Two of these per machine, 80 a year, carry a laser's optical bed out from a lifting carriage. Measure x from the rail seats and z from the base plate.

The carriage plate's face is at x = 45, from z = 384 to 558, drilled for M6 at z = 409, 481 and 533. The bed's underside is at z = 422, with M6 holes at x = 166 and 314 and a 5 mm dowel at x = 290. A cross shelf, z = 450 to 470, meets the arm's side, tapped M6 at x = 57 and 89. Bellows frames lie at z = 384 and 558 with M4 holes at x = 76 and 98; a cover pan touches z = 384 with M4 holes at x = 162 and 318. From x = 130 the head's cover leaves a slot 20 mm wide, up to z = 424. The front arm carries up to 300 N at x = 240, indoors, moving at 20 mm/s.

The arm has to hold the bed level from one side, and every neighbour meets it on a flat face. An L cut from 15 mm aluminium plate does both and passes the 20 mm slot with 2.5 mm to spare each side. Milling gives the square faces that set the bed's height.

The upright is 79 mm deep and as tall as the carriage plate, which spreads its three screws over 124 mm. The forearm runs to x = 325 and is 38 mm high. At the inner corner, x = 124, the load gives 300 N × 116 mm = 35 N·m, or 10 MPa, and the forearm bends by 0.03 mm at the load. A 5 mm radius eases that corner.

Bed threads come from above and pan threads from below, almost in line. All are blind, and about 9 mm of metal stays between them. The shelf's two holes go right through, so the same arm serves front and rear.

CAD program (FreeCAD, mm):

```python
"""Carriage arm. Reaches under the optical bed. Its datum is the base's, moved into its middle plane."""

import FreeCAD as App
import Part
from FreeCAD import Vector

X, Y, Z = Vector(1, 0, 0), Vector(0, 1, 0), Vector(0, 0, 1)
SIDES = (-1, 1)
SHEET = 2  # table edges and aluminium covers
PITCH = {3: 0.5, 4: 0.7, 5: 0.8, 6: 1, 8: 1.25, 10: 1.5, 12: 1.75}
TAP_DRILL = {3: 2.5, 4: 3.3, 5: 4.2, 6: 5, 8: 6.8, 10: 8.5, 12: 10.2}
CLEARANCE = {3: 3.4, 4: 4.5, 4.8: 5.5, 5: 5.5, 6: 6.6, 8: 9, 10: 11}
LEAD_IN = 0.5
BEAM_X = 240
BED_Z = 434
BLOCK_H = 30
CARRIAGE_T, CARRIAGE_Z0, CARRIAGE_Z1 = 15, 384, 558
CARRIAGE_X1, CARRIAGE_MID = BLOCK_H + CARRIAGE_T, (CARRIAGE_Z0 + CARRIAGE_Z1) / 2
ARM_T, ARM_X1, ARM_REACH = 15, 124, 325
NUT_Z = 450
NUT_SHELF_T = 20
HEAD_Z0 = -52
POST_X = 78
BED_T = 12
BED_SCREW_X = 74
BED_DOWEL_X = 50

ARM_SCREWS = [Vector(BLOCK_H, 0, CARRIAGE_MID + z) for z in (-62, 10, 62)]
SHELF_END_SCREWS = [Vector(x, ARM_T / 2, NUT_Z + NUT_SHELF_T / 2) for x in (57, 89)]
FRAME_SCREWS_BELOW = [Vector(x, 0, CARRIAGE_Z0 - SHEET) for x in (76, 98)]
FRAME_SCREWS_ABOVE = [Vector(x, 0, CARRIAGE_Z1 + SHEET) for x in (76, 98)]
BED_SCREWS = [Vector(BEAM_X + side * BED_SCREW_X, 0, BED_Z) for side in SIDES]
PAN_SCREWS = [Vector(BEAM_X + side * POST_X, 0, BED_Z + HEAD_Z0) for side in SIDES]


def pins(diameter, length, way, *points):
    return [Part.makeCylinder(diameter / 2, length, point, way) for point in points]


def sockets(diameter, depth, way, *points):
    """Bores with a lead-in."""
    cones = [Part.makeCone(diameter / 2 + LEAD_IN, diameter / 2, LEAD_IN, point, way) for point in points]
    return pins(diameter, depth, way, *points) + cones


def clearance(d, length, way, *points):
    return pins(CLEARANCE[d], length + 1, way, *[point - way for point in points])


def blind_thread(d, reach, way, *points):
    """Tapped past a screw's tip at reach, and drilled deeper."""
    tapped = reach + round(2 * PITCH[d])
    return pins(d, tapped, way, *points) + pins(TAP_DRILL[d], tapped + round(3 * PITCH[d]), way, *points)


seat = BED_Z - BED_T
corners = [
    (CARRIAGE_X1, CARRIAGE_Z0),
    (ARM_REACH, CARRIAGE_Z0),
    (ARM_REACH, seat),
    (ARM_X1, seat),
    (ARM_X1, CARRIAGE_Z1),
    (CARRIAGE_X1, CARRIAGE_Z1),
]
outline = Part.makePolygon([Vector(x, -ARM_T / 2, z) for x, z in corners + corners[:1]])
part = Part.Face(outline).extrude(Y * ARM_T)
inner_corner = Vector(ARM_X1, 0, seat)
part = part.makeFillet(5, [e for e in part.Edges if e.CenterOfMass.distanceToPoint(inner_corner) < 0.01])

holes = clearance(6, 30, -Y, *SHELF_END_SCREWS)
holes += blind_thread(6, 30, X, *ARM_SCREWS)
holes += blind_thread(4, 10, Z, *FRAME_SCREWS_BELOW)
holes += blind_thread(4, 10, -Z, *FRAME_SCREWS_ABOVE)
holes += blind_thread(6, 25, -Z, *BED_SCREWS)
holes += blind_thread(4, 10, Z, *PAN_SCREWS)
holes += sockets(5, 10, -Z, Vector(BEAM_X + BED_DOWEL_X, 0, seat))

result = part.cut(holes).removeSplitter()
Part.show(result)
```
